Please design the seal between a wheel's bearing housing and the plastic hull of an amphibious carrier. The joint lies under water whenever it swims.

All positions are from the axle's centre.
- The housing's foot is 130 mm along the hull and 108 mm high, with its corners rounded to a 156 mm circle. A 62 mm spigot passes inward through the joint, up to 0.4 mm off centre.
- Four M10 bolts stand at 98 x 76 mm. Each clamps with about 8 kN.
- The hull is a 6 mm vacuum-formed HDPE wall, slightly uneven. It leans 3 degrees from upright, and the foot is sloped to match. The bolts run parallel to the axle, so their 76 mm becomes 76.1 mm along the wall. Its holes are oversize: 70 mm for the spigot and 15 mm for the bolts.
- The housing's position assumes 2 mm between foot and wall once the bolts are tight.

Eight go on each carrier, so we need 800 a year.

The bolts squeeze soft HDPE as well as the seal, so the seal must conform at a modest pressure. Four times 8 kN on about 9,300 mm2 of contact is 3.4 MPa. Cork beds into an uneven wall at that, and hardly spreads sideways as rubber would.

I start from 2.5 mm sheet, which must give by a fifth at 3.4 MPa to leave the 2 mm that the housing needs. That takes a firm rubber-bonded cork, chosen by its maker's compression figures. Plain cork would give far more at this pressure, and let the housing sit too close to the wall.

The outline follows the foot, with 16 mm corner radii centred on the bolts, which just meet the 156 mm circle. This leaves 8.5 mm of sealing land outside the hull's 15 mm bolt holes. The bore is 63.5 mm, so it clears the spigot even when that sits 0.4 mm off centre. The bolt holes are 11 mm, and the bolts locate the gasket during assembly.

A flat shape with round holes and 800 pieces a year suit a steel-rule die.

CAD program (CadQuery, mm):

```python
"""Axle gasket."""

import math
import cadquery as cq


def cos(a):
    return math.cos(math.radians(a))


SIDES = (-1, 1)
HULL_DRAFT = 3
GASKET_T = 2.5
FOOT = (130, 108)
FOOT_BOLTS = (98, 76)
SPIGOT_D = 62
CLEARANCE = {3: 3.4, 4: 4.5, 5: 5.5, 6: 6.6, 8: 9, 10: 11, 12: 13.5}


def grid(dx, dy, at=(0, 0)):
    """The two or four corners of a hole pattern."""
    return [(at[0] + i * dx / 2, at[1] + j * dy / 2) for i in (SIDES if dx else (0,)) for j in (SIDES if dy else (0,))]


FOOT_HOLES = grid(*FOOT_BOLTS)
WALL_HOLES = [(x, y / cos(HULL_DRAFT)) for x, y in FOOT_HOLES]
GASKET_R = 16
GASKET_BORE = SPIGOT_D + 1.5

gasket = (
    cq.Workplane("XY")
    .rect(*FOOT)
    .extrude(GASKET_T)
    .edges("|Z")
    .fillet(GASKET_R)
    .cut(cq.Workplane("XY").circle(GASKET_BORE / 2).extrude(GASKET_T))
    .cut(cq.Workplane("XY").pushPoints(WALL_HOLES).circle(CLEARANCE[10] / 2).extrude(GASKET_T))
)

result = gasket
```
